- One pole of a robotic mower's charging input: presses on a strip of the dock's tongue as the mower drives in.
- Datum: axis of an M4 stud on the flat underside of a plastic holder; x toward the mower's nose, z up, in mm.
- The tongue slides in from the nose side, toward −x. Its top lies at z −10 ± 1 and covers x 12 and beyond.
- Ribs of the holder stop the tongue at z −8.5. The same ribs leave 16 across for this part, centred on the stud.
- The stud's 7.6 mm head clamps it against a thin M4 nut, let in flush with the holder's underside.
- Current: 5 A.
- Several dockings a day, outdoors, with damp and grass juice.
- 10,000 a year, two per mower.

This has to be spring and conductor in one, so it is a leaf stamped and bent from 0.4 mm phosphor bronze, then nickel plated against corrosion.

From a flat foot with a 4.3 mm hole, the leaf slopes down at 30° for 22 mm, then turns up at the tip, so that the tongue slides under it. Its lowest point is 26 mm ahead of the stud and 12.3 mm below the holder, so the tongue lifts it by 2.3 mm. As a beam 12.8 mm wide it then presses with about 4 N, at 260 MPa. At the ribs' stop the lift is 3.8 mm and the stress about 430 MPa, which hard bronze strip still springs back from.

A 1.2 mm slot splits the 14 mm leaf into two fingers. If dirt lifts one, the other still touches. Together they have 5.1 mm² of section, about 1 A/mm².

CAD program (OpenSCAD, mm):

```openscad
/* Charging contact. A leaf with two fingers; its stud is at the origin, and it runs along +x under z = thickness, where the holder's underside (the brief's z = 0) lies. */

$fn = 96;

CONTACT_W = 14;
CONTACT_T = 0.4;
CONTACT_BEND = 3;
CONTACT_RUNS = [10, 22, 6];  // foot, ramp and tip,
CONTACT_ANGLES = [-30, 85];  // and the bends between them

CONTACT_HEEL = 6;
CONTACT_FORK = 4.5;
CONTACT_SLOT = 1.2;

radius = CONTACT_BEND + CONTACT_T / 2;
steps = 32;  // facets in each bend

function way(angle) = [cos(angle), sin(angle)];

// The leaf's centre line after spot, as [point, angle] pairs
function line(spot, angle, i = 0) =
    let (end = spot + CONTACT_RUNS[i] * way(angle))
    i == len(CONTACT_ANGLES) ? [[end, angle]] :
    let (
        turn = CONTACT_ANGLES[i],
        side = 90 * sign(turn),
        about = end + radius * way(angle + side),
        arc = [for (k = [0:steps])
            let (a = angle + turn * k / steps)
            [about - radius * way(a + side), a]]
    )
    concat(arc, line(arc[steps][0], angle + turn, i + 1));

module profile() {
    heel = [-CONTACT_HEEL, CONTACT_T / 2];
    path = concat([[heel, 0]], line(heel, 0));
    upper = [for (p = path) p[0] + CONTACT_T / 2 * way(p[1] + 90)];
    lower = [for (p = path) p[0] - CONTACT_T / 2 * way(p[1] + 90)];
    polygon(concat(lower, [for (i = [len(upper) - 1:-1:0]) upper[i]]));
}

module leaf() {
    difference() {
        rotate([90, 0, 0])
            linear_extrude(height = CONTACT_W, center = true)
                profile();
        translate([0, 0, -1])
            cylinder(d = 4.3, h = 2);
        translate([CONTACT_FORK, -CONTACT_SLOT / 2, -40])
            cube([60 - CONTACT_FORK, CONTACT_SLOT, 80]);
    }
}

leaf();
```
